- Touches its twin to pass charging current between a robot and its wall dock. Two strips sit on each, 35 mm apart in height.
- Current: 5 A at 29.2 V. Contact force: about 4 N a strip.
- The robot may arrive 20 mm to one side and 5 mm high or low, and must still charge.
- Seat: a flat plastic wall 2.5 mm thick, with two 3.4 mm holes 56 mm apart on a level line. The current leaves through one of them to an M3 ring terminal behind.
- The narrower seat is flat over a width of 95 mm.
- Indoors, touched and wiped, several dockings a day.
- 12,000 a year.

The arrival error sets the face. At 90 x 10 mm, two strips still share 70 x 5 mm at the worst corner, and 20 mm stays free between opposite poles. The length also fits the 95 mm seat.

Brass conducts well and is easily cut. With 20 mm² of section, 5 A is only 0.25 A/mm². The 2 mm thickness serves the joint instead: it gives pressed-in M3 studs something to hold. Their two 3 mm holes match the seat's pitch of 56 mm, and one of the studs carries the current through the wall.

The outline is a plain rectangle with 4 mm corners, so nothing sharp meets a hand or the other strip. It is laser-cut without a tool, tumbled to take off the burr, and nickel-plated against tarnish.

The part in CadQuery (millimetres):

```python
"""Contact strip."""

import cadquery as cq

CONTACT_L = 90
CONTACT_W = 10
CONTACT_T = 2
STUD_PITCH = 56

result = (
    cq.Workplane("XY")
    .box(CONTACT_L, CONTACT_W, CONTACT_T, centered=(True, True, False))
    .edges("|Z")
    .fillet(4)
    .faces(">Z")
    .workplane(origin=(0, 0, CONTACT_T))
    .pushPoints([(side * STUD_PITCH / 2, 0) for side in (1, -1)])
    .hole(3)
)
```
